This bracket carries the left hind and the right front leg of a six-legged toy: two a kit, 600,000 a year. It rocks 11.6° each way about a fixed post.

Datum: the post's axis, y up along the leg, z out from the body's middle. The post is drafted 0.7° a side, 4.3 mm thick at z 12, and ends at z 21.5 under a pin head. The body's side lies at z 11.8 round its foot. A rocking bar between z 15.1 and 16.9 drives the bracket by a 3.2 mm slot, 12.6 mm from the post at 174° from +x. Beyond that, the middle leg's bracket moves between z 17.1 and 18.9; at mid-stroke its side stands 15.9 mm from the post. At the front, a fixed 4.6 mm post ending at z 17.4 stands 7.1 mm ahead and 17.7 mm below; there the leg leans 6° forward at mid-stroke.

The leg pushes on by hand. Its socket takes a 2.4 mm pin at y −14.2, from z 26.4 to 31. Its 3.2 mm wide knuckle is centred at y −6.2, z 27.6. The foot stands 40.5 mm below the post, at about z 33, and takes up to 0.4 N.

The foot stands about 16 mm outside the middle of the bearing, so its load tries to tip the bracket on the post. I make the hub long, from z 12 to 21.3. With 0.2 mm of play over 9.3 mm the foot can wander 0.2 / 9.3 × 40.5 = 0.9 mm, which a toy can live with. The bore is drafted like the post, so the play is even.

The plate is 1.8 mm thick and lies at z 17.1, just outside the driving bar; a 3 mm pin reaches back from it into the bar's slot. Its inner face is lower than the end of the fixed post in front. So the plate stops 16.2 mm below the pivot and narrows to 6 mm there, which lets it swing past that post with about 0.5 mm to spare.

The leg goes on a 2.4 mm peg, and two round-ended cheeks hold its knuckle against twisting. They stand 3.3 mm apart at the plate and, with their draft, 3.43 mm at z 24.4, where the knuckle begins. That leaves it 0.12 mm a side; its upper end is 10.8 mm from the peg, so the leg can twist about 0.6° each way. The cheeks are cored from behind to keep their walls thin. One ABS moulding does it all, in a plain two-part mould that opens along z. For that I leave the cheeks' outer sides plain: round eyes there, like the ends of a hinge pin, would stand 0.2 mm proud across the draw and catch, and they would only be for looks.

CAD program (build123d, mm):

```python
"""Leg bracket B."""

import functools
import math
from build123d import *

def polar(length, angle, start=(0, 0)):
    return start[0] + length * math.cos(math.radians(angle)), start[1] + length * math.sin(math.radians(angle))


def bearing(a, b):
    return math.degrees(math.atan2(b[1] - a[1], b[0] - a[0]))


def turned(point, angle, origin=(0, 0)):
    return polar(math.hypot(*point), bearing((0, 0), point) + angle, origin)


WALL = 1.2
DRAFT = 1
SEAT_DRAFT = 0.7
PLAY = 0.2  # running fits, on the diameter and at the ends
SLIP = 0.06  # sliding seats, on the diameter
LEAD_IN = 0.3
POST_LEVEL = 17.7
LONG_POST_END = 21.5
LONG_POST_D = 4.6
POST_STEP_Z = 14.9
CASE_RIB_Z = 11.8
BLADE_L = 31
BLADE_SOCKET_Y = -4.6
BLADE_SOCKET_Z = 2
BLADE_PEG_D = 2.4
BLADE_PEG_L = 4.6
KNUCKLE_Y, KNUCKLE_Z, KNUCKLE_D, KNUCKLE_W, CHEEK_L = 3.4, 3.2, 5.6, 3.2, 4.7
CHEEK_CORE_X, CHEEK_CORE = 4.25, (1.9, 3.4)
BEETLE_HEIGHT = 22.8
BLADE_Z = 24.4
LINK_T, BAR_Z = 1.8, POST_STEP_Z + PLAY
LINK_Z = BAR_Z + LINK_T + PLAY
BRACKET_ARM, BRACKET_PIN_D, BRACKET_HUB_D, BRACKET_HUB_Z = 12.6, 3, 7, CASE_RIB_Z + PLAY
LEG_SPLAY = 6  # at mid-stroke the front legs reach forward and the hind legs back
BRACKET_OUTLINE = [(-3, -16.2, 1.5), (3, -16.2, 1.5), (6.8, -11, 1.5), (6.8, -2, 1), (15.2, -0.9, 2.2), (14.7, 4, 2.2), (3, 3.8, 1.5), (-3.6, 3.8, 2), (-6.8, -0.6, 1.5), (-6.8, -11, 1.5)]
END_LEG_TOP = BLADE_L - (BEETLE_HEIGHT + POST_LEVEL) / math.cos(math.radians(LEG_SPLAY)) + 2 * SLIP


def loop(points, rounds):
    """A closed wire through points in space, each corner rounded over its length."""
    points, count, sides = [Vector(*p) for p in points], len(points), []
    for k in range(count):
        way, first, last = points[(k + 1) % count] - points[k], rounds[k], rounds[(k + 1) % count]
        share = 1 / max(way.length, (first + last) / 0.95)
        sides.append((points[k] + way * first * share, points[k] + way * (1 - last * share)))
    edges = []
    for k in range(count):
        edges += [Edge.make_bezier(sides[k - 1][1], points[k], sides[k][0])] if rounds[k] else []
        edges.append(Edge.make_line(*sides[k]))
    return Wire(edges)


def inset(points, distance):
    """A polygon's points moved inward, so that each side moves by the distance."""
    area = sum(a[0] * b[1] - a[1] * b[0] for a, b in zip(points, points[1:] + points[:1]))
    moved = []
    for before, at, after in zip(points[-1:] + points[:-1], points, points[1:] + points[:1]):
        turn = (bearing(at, after) - bearing(before, at) + 180) % 360 - 180
        moved.append((*polar(math.copysign(1, area) * distance / math.cos(math.radians(turn / 2)), bearing(before, at) + turn / 2 + 90, at), *at[2:]))
    return moved


def outline(points, plane=Plane.XY):
    """A face from points (x, y) or (x, y, length of the rounding)."""
    return plane * Face(loop([p[:2] for p in points], [p[2] if len(p) > 2 else 0 for p in points]))


def slab(points, z0, z1, draft=DRAFT, plane=Plane.XY):
    """An outline drawn from z0 to z1, narrowing by the draft."""
    narrow = inset(points, abs(z1 - z0) * math.tan(math.radians(draft)))
    return Solid.make_loft([outline(p, plane.offset(z)).outer_wire() for p, z in ((points, z0), (narrow, z1))], ruled=True)


def oblong(at, length, width, angle=0, rounding=0):
    return [(*turned((i * length / 2, j * width / 2), angle, at), rounding) for i, j in ((-1, -1), (1, -1), (1, 1), (-1, 1))]


def pillar(at, d, z0, z1, draft=DRAFT):
    """A round feature of diameter d at z0, narrowing toward z1 by the draft."""
    plane, height = Plane((*at, z0), x_dir=(1, 0, 0), z_dir=(0, 0, z1 - z0)), abs(z1 - z0)
    if not draft:
        return Solid.make_cylinder(d / 2, height, plane)
    return Solid.make_cone(d / 2, d / 2 - height * math.tan(math.radians(draft)), height, plane)


def across(points, half, plane=Plane.XZ):
    """An outline carried to both sides of its plane."""
    return Solid.extrude(outline(points, plane.offset(-half)), plane.z_dir * 2 * half)


def pin(at, d, root, tip):
    """A straight pin with a lead-in at its tip."""
    neck = tip - math.copysign(LEAD_IN, tip - root)
    return pillar(at, d, root, neck, 0).fuse(pillar(at, d, neck, tip, 30))


def tapered(d, length):
    """The radius of a pin or bore of diameter d, this far along its draft."""
    return d / 2 - length * math.tan(math.radians(SEAT_DRAFT))


def barrel(at, length, d, root, end):
    """A block along x that ends, at this level, in a half round."""
    (x, y), r = at, d / 2
    foot = r + (end - root) * math.tan(math.radians(DRAFT))
    side_on = [(y - foot, root), (y + foot, root), (y + r, end, 0.93 * r), (y - r, end, 0.93 * r)]
    return across(side_on, abs(x) + length, Plane.YZ) & slab(oblong(at, length, 2 * d), root, end + 1, SEAT_DRAFT)


def leg_mount(top):
    """Two round-ended cheeks, cored from behind, and the peg for a leg whose top lies at this level."""
    y, face, middle = top + KNUCKLE_Y, LINK_Z + LINK_T, BLADE_Z + KNUCKLE_Z
    for side in (-1, 1):
        add(barrel((side * (KNUCKLE_W + PLAY / 2 + CHEEK_L) / 2, y), CHEEK_L, KNUCKLE_D, face, middle + KNUCKLE_D / 2))
        add(slab(oblong((side * CHEEK_CORE_X, y), *CHEEK_CORE, 0, 0.5), LINK_Z, middle, SEAT_DRAFT), mode=Mode.SUBTRACT)
    at, shoulder = (0, top + BLADE_SOCKET_Y), BLADE_Z + BLADE_SOCKET_Z
    add([pillar(at, BLADE_PEG_D + WALL, face, shoulder, SEAT_DRAFT), pin(at, BLADE_PEG_D, shoulder, shoulder + BLADE_PEG_L)])


@functools.cache
def make_leg_bracket_a():
    """The mirror image of this bracket, for the left front and the right hind leg; it is turned into this one at the end."""
    end, bore_d = LONG_POST_END - PLAY, 2 * tapered(LONG_POST_D, BRACKET_HUB_Z) + PLAY
    with BuildPart() as bracket:
        add([slab(BRACKET_OUTLINE, LINK_Z, LINK_Z + LINK_T), pillar((0, 0), BRACKET_HUB_D, LINK_Z, BRACKET_HUB_Z), pillar((0, 0), BRACKET_HUB_D, LINK_Z + LINK_T, end)])
        add(pin(polar(BRACKET_ARM, LEG_SPLAY), BRACKET_PIN_D, LINK_Z, BAR_Z))
        leg_mount(END_LEG_TOP)
        add([pillar((0, 0), bore_d, BRACKET_HUB_Z, end, SEAT_DRAFT), pillar((0, 0), bore_d + 2 * LEAD_IN, BRACKET_HUB_Z, BRACKET_HUB_Z + WALL / 2, 45)], mode=Mode.SUBTRACT)
    return bracket.part


part = make_leg_bracket_a()
plane = Plane.YZ

with BuildPart() as other:
    add(part)
    mirror(about=plane, mode=Mode.REPLACE)

result = other.part
```
